- Keeps fingers off two meshing gears at the left end of a hand sheet roller, seen from the front.
- Datum: lower gear's axis at the side plate's outer face; x outward, y to the rear, z up.
- Gears: 35.7 across, at z = 0 and 30, from x = 4 to 22; shaft ends reach 25.9. The upper gear must be able to rise 15.5 and leave to the front.
- Plate: top edge at z = 65, front edge at y = −26, 15 thick. M5 threads in the top at y = ±15 and an M8 thumbscrew at y = 0, all 7.5 inside the outer face.
- An M8 cap screw at (y, z) = (14, −32) can clamp up to 1 mm of sheet.
- A separate flap will close the front opening. It hangs on a 2 × 26 pin, centred at x = 14, and has a knuckle 12.5 wide.
- Load: knocks only. 2,000 a year.

A light cover with an exit for one gear can be a single blank: 0.91 mm DC01, laser cut, curled, folded to a box and zinc plated.

The box stands 37 out, which clears the shaft ends by 10, and is 50 deep and 90 high. Its roof lies on the plate's top edge under two M5 screws, with a 9 mm hole for the thumbscrew. A tab from the floor goes under the cap screw, so the box is held at top and bottom.

The front window is 30 wide and starts at z = 25. Lifted by 15.5, the upper gear's lowest tooth is at 27.6 and clears the sill by 2.6. Its highest is at 63.4, 1.6 under the roof.

Two knuckles, each 6.5 wide, are curled up from a notch in the roof's front edge. They leave 13 between them for the flap's knuckle, and are closed on the pin once it is in.

The model, in FreeCAD:

```python
"""Guard. One blank: an end wall with roof, floor, front and back folded toward the plate, on whose outer face its origin lies. Here x runs inward, so that all outside the plate is at negative x."""

import FreeCAD as App
import Part
from FreeCAD import Vector
from math import cos, radians, sin

CLEARANCE_HOLE = {5: 5.5, 8: 9}
SHEET_CORNER_R = 1.5
PLATE_T = 15
PLATE_TOP = 65
PLATE_FRONT = -26
FOOT_DEPTH = 50
FOOT_REAR = PLATE_FRONT + FOOT_DEPTH
THUMB_M = 8
BEAM_Y = PLATE_FRONT + FOOT_DEPTH / 2
FRAME_M = 8
FRAME_SCREW_Z, FRAME_SCREW_PITCH = -47, 30
FRAME_SCREWS = [(BEAM_Y + s * FRAME_SCREW_PITCH / 2, FRAME_SCREW_Z + s * FRAME_SCREW_PITCH / 2) for s in (-1, 1)]
PAN_M = 5
GUARD_T = 0.91  # 20 gauge
GUARD_BEND_R, GUARD_SEAM = 1, 0.3
GUARD_W, GUARD_FLOOR, GUARD_LAP, GUARD_TAB = 37, -24.5, 13.5, 22
GUARD_ROOF = PLATE_TOP + GUARD_T
GUARD_SCREWS_Y = (-15, 15)
WINDOW_W, WINDOW_SILL = 30, 25
HINGE_X, HINGE_L, HINGE_PIN_D = -14, 26, 2
FLAP_KNUCKLE_L, KNUCKLE_GAP, KNUCKLE_CURL = 12.5, 0.25, 290
FLAP_KNUCKLE_R = HINGE_PIN_D / 2 + 0.1
HINGE_NOTCH_L, HINGE_NOTCH = HINGE_L + 2, 3
HINGE_Y = PLATE_FRONT + FLAP_KNUCKLE_R

XZ = App.Rotation(Vector(1, 0, 0), 90)  # x along x, y along z
YZ = App.Rotation(Vector(1, 1, 1), 120)  # x along y, y along z


def polar(radius, angle):
    return Vector(radius * cos(radians(angle)), radius * sin(radians(angle)), 0)


def folded_section(placement, start, heading, moves, thickness):
    """Section of folded sheet along its middle: a move is a length, or (angle to the left, inside radius)."""
    here = Vector(*start)
    half = polar(thickness / 2, heading + 90)
    edges = [Part.LineSegment(here - half, here + half).toShape()]
    for move in moves:
        if isinstance(move, tuple):
            angle, radius = move
            outward = heading + (-90 if angle > 0 else 90)
            centre = here - polar(radius + thickness / 2, outward)
            for r in (radius, radius + thickness):
                edges.append(Part.Arc(*[centre + polar(r, outward + angle * k / 2) for k in range(3)]).toShape())
            here = centre + polar(radius + thickness / 2, outward + angle)
            heading += angle
            half = polar(thickness / 2, heading + 90)
        else:
            step = polar(move, heading)
            for side in (here - half, here + half):
                edges.append(Part.LineSegment(side, side + step).toShape())
            here = here + step
    edges.append(Part.LineSegment(here - half, here + half).toShape())
    face = Part.Face(Part.Wire(Part.sortEdges(edges)[0]))
    face.Placement = placement
    return face


outer_r = GUARD_BEND_R + GUARD_T
flat = outer_r - GUARD_W
front, rear, low, high = PLATE_FRONT + outer_r, FOOT_REAR - outer_r, GUARD_FLOOR + outer_r, GUARD_ROOF - outer_r
side_low, side_high = GUARD_FLOOR + GUARD_T + GUARD_SEAM, PLATE_TOP - GUARD_SEAM
knuckle_l = (HINGE_L - FLAP_KNUCKLE_L) / 2 - KNUCKLE_GAP
left, right = (90, GUARD_BEND_R), (-90, GUARD_BEND_R)

# Roof, end wall, floor and the tab that lies under the frame screw
guard = folded_section(App.Placement(Vector(0, rear, 0), XZ), (flat, GUARD_ROOF - GUARD_T / 2), 180,
                       [left, high - low, left, GUARD_W - 2 * outer_r, right, GUARD_TAB - GUARD_BEND_R],
                       GUARD_T).extrude(Vector(0, front - rear, 0))
roof = Part.makeBox(GUARD_LAP - flat, FOOT_DEPTH, GUARD_T, Vector(flat, PLATE_FRONT, PLATE_TOP))
floor = Part.makeBox(GUARD_W - 2 * outer_r, FOOT_DEPTH, GUARD_T, Vector(flat, PLATE_FRONT, GUARD_FLOOR))
guard = guard.fuse([roof, floor]).removeSplitter()
corners = [e for e in guard.Edges
           if abs(e.Length - GUARD_T) < 1e-4
           and (e.CenterOfMass.x > GUARD_LAP - 0.01 or e.CenterOfMass.z < GUARD_FLOOR - GUARD_TAB + 0.01)]
guard = guard.makeFillet(SHEET_CORNER_R, corners)

# Front and back
sides = [folded_section(App.Placement(Vector(0, 0, low), App.Rotation()), (flat, FOOT_REAR - GUARD_T / 2), 180,
                        [left, rear - front, left], GUARD_T).extrude(Vector(0, 0, high - low))]
for y in (PLATE_FRONT, FOOT_REAR - GUARD_T):
    sides.append(Part.makeBox(-flat, GUARD_T, side_high - side_low, Vector(flat, y, side_low)))
guard = guard.fuse(sides).removeSplitter()

# Window for the top gear
guard = guard.cut(Part.makeBox(WINDOW_W, GUARD_T, side_high - WINDOW_SILL,
                               Vector(-WINDOW_W, PLATE_FRONT, WINDOW_SILL)))

# Two knuckles, curled up out of a notch in the roof
guard = guard.cut(Part.makeBox(HINGE_NOTCH_L, 2 * HINGE_NOTCH, GUARD_T,
                               Vector(HINGE_X - HINGE_NOTCH_L / 2, HINGE_Y - HINGE_NOTCH, PLATE_TOP)))
knuckles = []
for side in (-1, 1):
    x = HINGE_X + side * (HINGE_L - knuckle_l) / 2 - knuckle_l / 2
    section = folded_section(App.Placement(Vector(x, 0, 0), YZ), (HINGE_Y + HINGE_NOTCH, GUARD_ROOF - GUARD_T / 2), 180,
                             [HINGE_NOTCH, (-KNUCKLE_CURL, HINGE_PIN_D / 2)], GUARD_T)
    knuckles.append(section.extrude(Vector(knuckle_l, 0, 0)))
guard = guard.fuse(knuckles).removeSplitter()

# Screw holes in roof and tab
holes = [Part.makeCylinder(CLEARANCE_HOLE[THUMB_M] / 2, GUARD_T, Vector(PLATE_T / 2, 0, PLATE_TOP))]
for y in GUARD_SCREWS_Y:
    holes.append(Part.makeCylinder(CLEARANCE_HOLE[PAN_M] / 2, GUARD_T, Vector(PLATE_T / 2, y, PLATE_TOP)))
holes.append(Part.makeCylinder(CLEARANCE_HOLE[FRAME_M] / 2, GUARD_T, Vector(-GUARD_T, *FRAME_SCREWS[1]), Vector(1, 0, 0)))
guard = guard.cut(holes)

result = guard
Part.show(result)
```
